Two upright plates, 60 mm apart inside, carry a circuit interrupter's spring mechanism. Design the one on the motor side; 600 a year, outdoors under a hood.

Forward/up from the main shaft, mm:

- Main bush 32: 0/0
- Needle cups: cam shaft 26 x 10, 177/161; trip shaft 22 x 12, 182.7/334.8
- Close shaft 16: 182.7/242.8
- Pressed posts: closing spring 16, 177/391; opening spring 12, 100/210; latch 12, 237/196; anchor 8, 144.7/288.8
- Motor: three M6, radius 28 about 105/161, at 75, 180, 285°
- M4 screws: counter 220/244, 242/244; solenoid 206.7/288.8, 234.7/288.8; trip unit, from the front, 253/361
- Joins: pan floor, up -30; back plate, front face 67, from 31 up; buffer block, 254-270/296-321; damper block, tilted 13°, within 87-118/36-72
- Sliding lockout bar, 5 thick and 22 high: rear face 261, underside 259.8, notched 8 deep where it straddles this plate

A gear hub turns 12.5 mm outside the inner face. The closing spring pulls its post with 1,080 N, 63 mm beyond the other plate's middle. Wiring is tied on.

Nearly every shaft and post of the mechanism is held by this plate, so their relative positions matter most. It is laser cut from 8 mm mild steel and welded into the frame. The bearing seats, the hole in which the close shaft turns and the holes for the pressed posts are bored and reamed only then, in line with the other plate.

- **Thickness:** 8 mm leaves 4.5 mm to the gear hub. It holds about two thirds of the 12 mm trip-shaft cup, so that seat is bored tight, at 21.95 mm.
- **Load:** the overhung closing spring levers its post against this plate with 1,080 x 63/68 = 1,000 N. On 16 x 8 mm that is 8 MPa.
- **Toe:** the main shaft lies behind the back plate, so a foot 59 mm high runs back under that plate, with 2 mm of gap, to hold the bush.
- **Ear:** the front edge steps out 22 mm. The ear carries the buffer block and has an open slot, 5.6 mm wide at its seat, into which the lockout bar drops.
- **Wiring:** three pairs of 7 mm holes take cable ties.

The part in FreeCAD (millimetres):

```python
"""Motor side plate."""

from math import cos, radians, sin

import FreeCAD as App
import Part
from FreeCAD import Vector

X, Y = Vector(1, 0, 0), Vector(0, 1, 0)
HEAVY = 4  # sheet steel
CLEAR = {4: 4.5, 6: 6.6, 8: 9, 10: 11, 12: 13.5}  # clearance hole for each thread
SHELF_Z = 770
PAN_TOP = 835
PAN_FLOOR = SHELF_Z + HEAVY
PLATE_X = 422


def polar(start, length, angle):
    return start[0] + length * cos(radians(angle)), start[1] + length * sin(radians(angle))


def seen_from(origin, *points):
    return [(p[0] - origin[0], p[1] - origin[1]) for p in points]


O = (0, 0)
CHEEK_IN, CHEEK_OUT, CHEEK_FRONT = 30, 38, 608  # the side plates
MAIN = (355, 804)
MAIN_ARM = 100
CAM = (532, 965)
NEEDLE_SEAT = 25.97
LATCH = (592, 1000)
PROP_REACH, CLOSE_WAY, RELEASE_PITCH = 82, 86, 92
HALF_SHAFT_D = 16
TRIP_NEEDLE_SEAT = 21.95
PADDLE = RELEASE_PITCH / 2
PADDLE_TAIL = 38
CLOSE = polar(CAM, PROP_REACH, CLOSE_WAY)
TRIP, ANCHOR = polar(CLOSE, RELEASE_PITCH, 90), (CLOSE[0] - PADDLE_TAIL, CLOSE[1] + PADDLE)
CROSS_PIN = 12
STOP_PIN = 8
ARM_PIN = polar(MAIN, MAIN_ARM, 0)
CLOSING_POST = polar(CAM, 230, 90)
OPENING_POST = polar(ARM_PIN, 210, 90)
MODULE = 2
WHEEL_TEETH = 54
PINION_TEETH = 18
MOTOR = polar(CAM, MODULE * (WHEEL_TEETH + PINION_TEETH) / 2, 180)
MOTOR_FEET = [polar(O, 28, a) for a in (75, 180, 285)]
COIL_AHEAD = 38
COIL_SCREWS = (-14, 14)
SOLENOID_AT = (CLOSE[0] + COIL_AHEAD, CLOSE[1] + PADDLE)
BUTTON_NECK = 13
LOCKOUT_X = 616
LOCKOUT_T = 5
LOCKOUT_H = 22
LOCKOUT_PLAY = 0.3
LOCKOUT_Z, LOCKOUT_NOTCH = SOLENOID_AT[1] - BUTTON_NECK / 2 - 0.5 - LOCKOUT_H, 8
EAR_X, EAR_Z, EAR_MOUTH = 630, (1056, 1128), (1081, 1098)  # of the side plates: they carry lockout bar and buffer
COUNTER, COUNTER_SCREWS = (586, 1048), (-11, 11)
UNIT_Z = 1165
TIE_HOLE = 7
TIE_PITCH = 14
TIES = [(560, 1172), (505, 1172), (488, 1040)]  # cable ties through pairs of holes, one above the other


def plate_holes(by_size):
    return [
        Part.makeCylinder(d / 2, 2 * CHEEK_OUT, Vector(x, -CHEEK_OUT, z), Y)
        for d, places in by_size.items()
        for x, z in seen_from(MAIN, *places)
    ]


def side_plate():
    """What both side plates share. The origin is on the main shaft, in the middle of the plate."""
    t = CHEEK_OUT - CHEEK_IN
    low, high = EAR_Z
    horn, lintel = EAR_MOUTH
    back, fore = LOCKOUT_X - LOCKOUT_PLAY, LOCKOUT_X + LOCKOUT_T + LOCKOUT_PLAY
    seat = LOCKOUT_Z + LOCKOUT_NOTCH - 0.2
    cradle = ((EAR_X, horn), (fore, horn), (fore, seat), (back, seat), (back, lintel), (EAR_X, lintel))
    ear = ((CHEEK_FRONT, low), (EAR_X, low), *cradle, (EAR_X, high), (CHEEK_FRONT, high))
    rim = (
        (322, PAN_FLOOR), (515, PAN_FLOOR), (515, 868), (560, 868), (CHEEK_FRONT, 938),
        *ear,
        (CHEEK_FRONT, 1214), (PLATE_X, 1214), (PLATE_X, PAN_TOP - 2), (322, PAN_TOP - 2),
    )
    corners = [Vector(x, -t / 2, z) for x, z in seen_from(MAIN, *rim)]
    plate = Part.Face(Part.makePolygon(corners + corners[:1])).extrude(Vector(0, t, 0))
    holes = plate_holes({
        32: [MAIN],
        NEEDLE_SEAT: [CAM],
        TRIP_NEEDLE_SEAT: [TRIP],
        HALF_SHAFT_D: [CLOSE, CLOSING_POST],
        CROSS_PIN: [LATCH, OPENING_POST],
        STOP_PIN: [ANCHOR],
        CLEAR[4]: [polar(SOLENOID_AT, d, 0) for d in COIL_SCREWS],
    })
    holes.append(Part.makeCylinder(2, 14, Vector(CHEEK_FRONT - MAIN[0] - 14, 0, UNIT_Z - MAIN[1]), X))
    return plate.cut(holes)


result = side_plate().cut(plate_holes({
    CLEAR[6]: [(MOTOR[0] + u, MOTOR[1] + v) for u, v in MOTOR_FEET],
    CLEAR[4]: [polar(COUNTER, d, 0) for d in COUNTER_SCREWS],
    TIE_HOLE: [(x, z + dz) for x, z in TIES for dz in (-TIE_PITCH / 2, TIE_PITCH / 2)],
}))
Part.show(result)
```
